In the robot-side half of a flat-face fluid coupling, a fixed stem stands in a spring-loaded sleeve. The sleeve shuts against the stem's head. When a tool docks, the sleeve is pushed back 2.5 mm and fluid passes, while the stem's tip pushes the other half's valve open.

Datum: the sleeve's front face when shut; depths run backward.

- Sleeve: mouth 7.4 mm for 0.3 mm, then a 25° cone (to the axis) down to a 6.4 mm bore, which ends at 2.5 mm and widens to 10.3 mm
- Tip: 0.2 mm below the sleeve's face
- O-ring 4.5 x 1 mm, sealing in the 6.4 mm bore
- Socket floor at 14.5 mm: M4x0.5 thread, 5 mm through; fitted from the front, turned from behind
- Pull with the line left live and the halves apart: 100 bar on 12 mm, plus a 43 N spring, together 1.17 kN
- Push on the tip: 60 N
- Water or oil; five million cycles; 1,200 a year

The forgotten live line governs strength. It pulls 1.17 kN through the thread relief, 3.2 mm across: 1,170 / 8.04 = 146 MPa. Stainless 420, bought quenched and tempered, takes that with a good margin and resists water. It needs no later hardening, so head, groove and thread are turned in one chucking and run true.

The head is 7.2 mm across and tapers at the sleeve's own 25°, so the two cones meet and stop the sleeve. Behind it, a 6.2 mm collar carries the O-ring in a groove 4.7 mm across. In the 6.4 mm bore that leaves 0.85 mm for a 1 mm cord, a 15 % squeeze. The groove has a wall on both sides, so the flow can't pull the ring out.

Below the collar the stem slims to 5 mm, leaving 12.5 mm² of passage in the sleeve's 6.4 mm bore. The narrowest place is just ahead of it: with the sleeve pushed back, the collar's rear edge is 0.46 mm from the sleeve's cone, which leaves 9.5 mm². A shoulder seats it on the socket floor, and a 1 mm slot in the thread's end takes a screwdriver.

CAD program (build123d, mm):

```python
"""Valve stem. z points to the other half; the brief's datum, the shut sleeve's front face, is at z = -1."""

import math
from build123d import *

BREAK = 0.4  # chamfer at the thread's end
M4_FINE = (4, 0.5, 3.5)
SOCKET_FACE = -1
SOCKET_FLOOR = -15.5
SLEEVE_MOUTH_D = 7.4
TIP_PLAY = 0.2
TIP_SUNK = 0.2
SLEEVE_LAND = 0.3
SEAL_LEAD = 25
STEM_D, STEM_END, STEM_RELIEF, STEM_SLOT = 5, -21, (3.2, 1), (1, 0.8)
STEM_GROOVE, STEM_COLLAR_D, STEM_COLLAR_Z = (4.7, -2.4, -3.7), 6.2, -4


def tan(angle):
    return math.tan(math.radians(angle))


def section(*points):
    """Half section about z, from (radius, z) points."""
    with BuildSketch(Plane.XZ) as half:
        Polygon(*points, align=None)
    return half.sketch


def groove(d, start, end, open_to):
    """A turned groove with its floor at diameter d."""
    revolve(section((d / 2, start), (open_to / 2, start), (open_to / 2, end), (d / 2, end)), Axis.Z, mode=Mode.SUBTRACT)


def shouldered(*steps):
    """A turned outline from (diameter, from, to, chamfer at its start, chamfer at its end) steps, running toward -z.
    A negative chamfer opens a bore."""
    points = []
    for d, start, end, first, last in steps:
        points += [(d / 2 - first, start), (d / 2, start - abs(first)), (d / 2, end + abs(last)), (d / 2 - last, end)]
    return list(dict.fromkeys(points))


def turned(outside, inside=None):
    revolve(section(*outside, *reversed(inside or [(0, outside[0][1]), (0, outside[-1][1])])), Axis.Z)


def on_cone(point, angle, d):
    """The point of diameter d on a cone through a (radius, z) point, which opens toward -z at that angle to the axis."""
    return d / 2, point[1] - (d / 2 - point[0]) / tan(angle)


SLEEVE_SEAT = (SLEEVE_MOUTH_D / 2, SOCKET_FACE - SLEEVE_LAND)
STEM_TIP_D = SLEEVE_MOUTH_D - TIP_PLAY
STEM_COLLAR = (STEM_COLLAR_D / 2, STEM_COLLAR_Z)
STEM_OUTSIDE = [(STEM_TIP_D / 2, SOCKET_FACE - TIP_SUNK), *(on_cone(SLEEVE_SEAT, -SEAL_LEAD, d) for d in (STEM_TIP_D, STEM_COLLAR_D)), STEM_COLLAR,
                on_cone(STEM_COLLAR, -45, STEM_D), (STEM_D / 2, SOCKET_FLOOR), *shouldered((M4_FINE[0], SOCKET_FLOOR, STEM_END, 0, BREAK))]

with BuildPart() as stem:
    turned(STEM_OUTSIDE)
    groove(*STEM_GROOVE, SLEEVE_MOUTH_D)
    groove(STEM_RELIEF[0], SOCKET_FLOOR, SOCKET_FLOOR - STEM_RELIEF[1], STEM_D)
    with BuildSketch(Plane.XY.offset(STEM_END)):
        Rectangle(STEM_D, STEM_SLOT[0])  # for a screwdriver
    extrude(amount=STEM_SLOT[1], mode=Mode.SUBTRACT)

result = stem.part
```
